- The tablet's back plate turns on this hub between landscape and portrait, and friction holds it.
- Datum: the hub's rear face, Z = 0, and the turning axis. Z points to the tablet; in landscape X runs across it and Y up.
- An 8 mm shoulder screw, 12 mm long in the shoulder, passes through. Its shoulder must hold, in a row: a 1 mm friction washer 18 mm across, on the rear face; the hub; and three disc springs 16 mm across, 2.25 mm high when pressed.
- A fixed 4 mm pin, 11.5 mm from the axis, reaches 3 mm past the rear face. It stands straight below the axis, at -Y in landscape. It must end the turn at 0 (landscape) and 90 degrees (portrait), counter-clockwise as seen from the front.
- The back plate lies on the front face. It is held by four M4 x 12 cap screws from the rear, 30 x 22 mm apart, which need 8 mm of thread in it.
- A fixed block stands 1 mm behind the rear face.
- Load: 1 kg and a 15 N push.
- 50 a year.

The thickness follows from the stack: 12 - 1 - 2.25 = 8.75 mm. The screw can then be tightened fully, and its shoulder sets the springs' force.

Everything else is a matter of fitting three rings on one face. The washer ends at 9 mm radius. The stop groove runs from 9.3 to 13.7 mm, and the screw heads' pockets begin at 14.9. A diameter of 48 mm closes the pockets on the outside and gives the back plate a broad seat.

The groove is 4.4 mm wide and 4.3 deep, so the pin never touches its floor. Its two ends are the stops. The pockets are 4.75 mm deep, which sinks the 4 mm heads clear of the block and leaves the screws their 8 mm of thread.

Aluminium is light at the arm's far end. The disc is turned, its bore reamed to 8.05 mm, and groove and screw holes are milled. Hard anodising gives the washer a wear-resistant face. The bore is plugged for it: a layer of 0.05 mm grows by half its thickness on each side, and would close the bore to 8.00 mm, with no sure play on the shoulder.

The model, in build123d:

```python
"""Roll hub."""

import math
from typing import NamedTuple
from build123d import *

ROLL_SWING = 90
WAYS = {"+X": (1, 0, 0), "-X": (-1, 0, 0), "+Y": (0, 1, 0), "-Y": (0, -1, 0), "+Z": (0, 0, 1), "-Z": (0, 0, -1)}
PITCH = {3: 0.5, 4: 0.7, 5: 0.8, 6: 1, 8: 1.25, 12: 1.75}
CLEAR = {3: 3.4, 4: 4.5, 5: 5.5, 6: 6.6}
REAM_STOCK, REAM_ROOM = 0.2, 1  # a reamer's pilot is so much smaller and deeper
POINT, JIG_POINT, DRILL_STEP = 140, 118, 0.05


class Holes(NamedTuple):
    """Holes of one size that open on one side of a piece."""

    kind: str  # drilled, tapped, reamed, bored (flat bottom) or sunk (only a mouth)
    d: float
    depth: float
    side: str
    places: list
    through: bool = False
    head: tuple = ()  # counterbore: diameter, depth
    lead: float = 0
    core: float = 0  # depth of the tap drill, where it isn't two pitches below the thread

    @property
    def pilot(self):
        """Diameter and depth of the drill that goes first."""
        if self.kind == "tapped":
            return round(self.d - PITCH[self.d], 2), self.depth if self.through else self.core or self.depth + 2 * PITCH[self.d]
        if self.kind == "reamed":
            return round(round((self.d - REAM_STOCK) / DRILL_STEP) * DRILL_STEP, 2), self.depth + (0 if self.through else REAM_ROOM)
        return self.d, self.depth


def facing(point, side):
    return Plane(origin=point, z_dir=WAYS.get(side, side)).location


def hole_shape(holes, point=POINT):
    mouth = (holes.head[0] if holes.head else holes.d) / 2
    outline = [(0, 0), (mouth + holes.lead, 0), (mouth, -holes.lead)]
    if holes.head:
        outline += [(mouth, -holes.head[1]), (holes.d / 2, -holes.head[1])]
    depth = holes.lead if holes.kind == "sunk" else holes.depth
    if holes.kind == "reamed" and point == JIG_POINT:  # in a jig the reamer goes as deep as the drill
        depth = holes.pilot[1]
    outline.append((holes.d / 2, -depth))
    if holes.through or holes.kind in ("bored", "sunk"):
        outline.append((0, -depth))
    else:
        d, deep = holes.pilot
        outline += [(d / 2, -depth), (d / 2, -deep), (0, -deep - d / 2 / math.tan(math.radians(point / 2)))]
    with BuildPart() as shape:
        with BuildSketch(Plane.XZ):
            Polygon(*dict.fromkeys(outline), align=None)
        revolve(axis=Axis.Z)
    return shape.part


def drill(*groups, point=POINT):
    """Cuts groups of holes into the part that is being built."""
    for holes in groups:
        shape = hole_shape(holes, point)
        add([facing(place, holes.side) * shape for place in holes.places], mode=Mode.SUBTRACT)


def level(points, z):
    return [(x, y, z) for x, y in points]


def stop_groove(r, first, last):
    """A curved groove whose ends meet a stop pin that stands at the angles first and last."""
    spare = math.degrees(GROOVE_PLAY / 2 / r)
    with BuildSketch() as groove:
        with BuildLine(mode=Mode.PRIVATE) as path:
            CenterArc((0, 0), r, first + spare, last - first - 2 * spare)
        SlotArc(path.edge(), STOP_PIN + GROOVE_PLAY)
    return groove.sketch


def turned(outline):
    """A body of revolution about Z from its half section."""
    with BuildPart() as body:
        with BuildSketch(Plane.XZ):
            Polygon(*outline, align=None)
        revolve(axis=Axis.Z)
    return body.part


def solid_of(outline):
    return turned([(0, outline[0][1]), *outline, (0, outline[-1][1])])


STOP_PIN, GROOVE_PLAY = 4, 0.4
KNUCKLE_STOP_R = 11.5
KNUCKLE_GROOVE = 4.3
FRICTION_T = 1
SOFT_DISC_H = 0.75
ROLL_SHOULDER, ROLL_DISCS = 12, 3  # the discs lie in series, so that the tolerances hardly change their force
HUB_D, HUB_SCREW_PITCH, HUB_SINK = 48, (30, 22), 4.75
HUB_T = ROLL_SHOULDER - FRICTION_T - ROLL_DISCS * SOFT_DISC_H
HUB_SCREWS = [(x * HUB_SCREW_PITCH[0] / 2, y * HUB_SCREW_PITCH[1] / 2) for x in (-1, 1) for y in (-1, 1)]
HUB_OUTLINE = [(HUB_D / 2 - 1, 0), (HUB_D / 2, 1), (HUB_D / 2, HUB_T)]
HUB_BORE = Holes("reamed", 8.05, HUB_T, "-Z", [(0, 0, 0)], through=True, lead=0.3)
HUB_HOLES = Holes("drilled", CLEAR[4], HUB_T, "-Z", level(HUB_SCREWS, 0), through=True, head=(7.5, HUB_SINK))


def roll_groove():
    return stop_groove(KNUCKLE_STOP_R, -90 - ROLL_SWING, -90)


with BuildPart() as hub:
    add(solid_of(HUB_OUTLINE))
    extrude(roll_groove(), amount=KNUCKLE_GROOVE, dir=(0, 0, 1), mode=Mode.SUBTRACT)
    drill(HUB_BORE, HUB_HOLES)

result = hub.part
```
